A small quadcopter lands on the four tips of its arms. Each tip needs a foot that softens the touchdown and protects floors.

- The tip is flat underneath, a hexagon 14.2 mm across flats.
- Four M2 cap heads stand out of it, 3.8 mm in diameter and 2 mm high, on a 9 mm circle about the middle. They are evenly spaced, and the first lies 45 degrees from the corner that points outward along the arm.
- Elsewhere under the aircraft, other screw heads reach 2 mm below the same face and must stay off the floor.
- A hard landing puts 50 N on one foot.
- The pilot removes the foot by hand to reach the screws, and puts it back without tools or glue.
- Yearly need: 16,000.

The screw heads are already there, so the foot holds on to them. It is moulded in TPU, which is soft enough to stretch over the heads and tough enough for rough floors.

Four bores of 3.55 mm grip the 3.8 mm heads. A 0.3 mm lead-in at the top of each helps them start. The pad is 3 mm thick, so the heads end 1 mm inside the sole, and other heads under the aircraft also keep 1 mm off a flat floor. Below each head the bore widens to 4 mm.

The outline is a hexagon 14.8 mm across flats, slightly larger than the arm's tip, with rounded corners and 3 degrees of draft toward the sole. That leaves about 130 mm² on the floor, so a 50 N landing presses it with only 0.4 MPa.

The model, in CadQuery:

```python
"""Landing pad. Pressed over the heads of the motor screws, which seat on the arm itself and stay sunk in the sole.
The sole lies at z = 0 and the tip's underside at z = PAD_T; +x points outward along the arm."""

import math
import cadquery as cq

HEAD_H = 2
PAD_T, PAD_AF, PAD_RECESS_D = 3, 14.8, 4
PAD_BORE, PAD_LEAD_IN = 3.55, 0.3  # tight on the screw heads
MOTOR_PCD = 9


def turned(profile):
    """A solid of revolution about z, from corners (radius, z)."""
    return cq.Workplane("XZ").polyline(profile).close().revolve(360, (0, 0), (0, 1)).val()


recess, bore, sunk = PAD_RECESS_D / 2, PAD_BORE / 2, PAD_T - HEAD_H
outline = cq.Sketch().regularPolygon(PAD_AF / math.sqrt(3), 6, angle=90).vertices().fillet(2)
pad = cq.Workplane("XY", origin=(0, 0, PAD_T)).placeSketch(outline).extrude(-PAD_T, taper=3)

hole = turned([(0, 0), (recess, 0), (recess - 0.05, sunk - PAD_LEAD_IN), (bore, sunk), (bore, PAD_T - PAD_LEAD_IN), (recess - 0.05, PAD_T), (0, PAD_T)])
holes = cq.Workplane("XY").polarArray(MOTOR_PCD / 2, 45, 360, 4).eachpoint(lambda loc: hole.moved(loc))

result = pad.cut(holes)
```
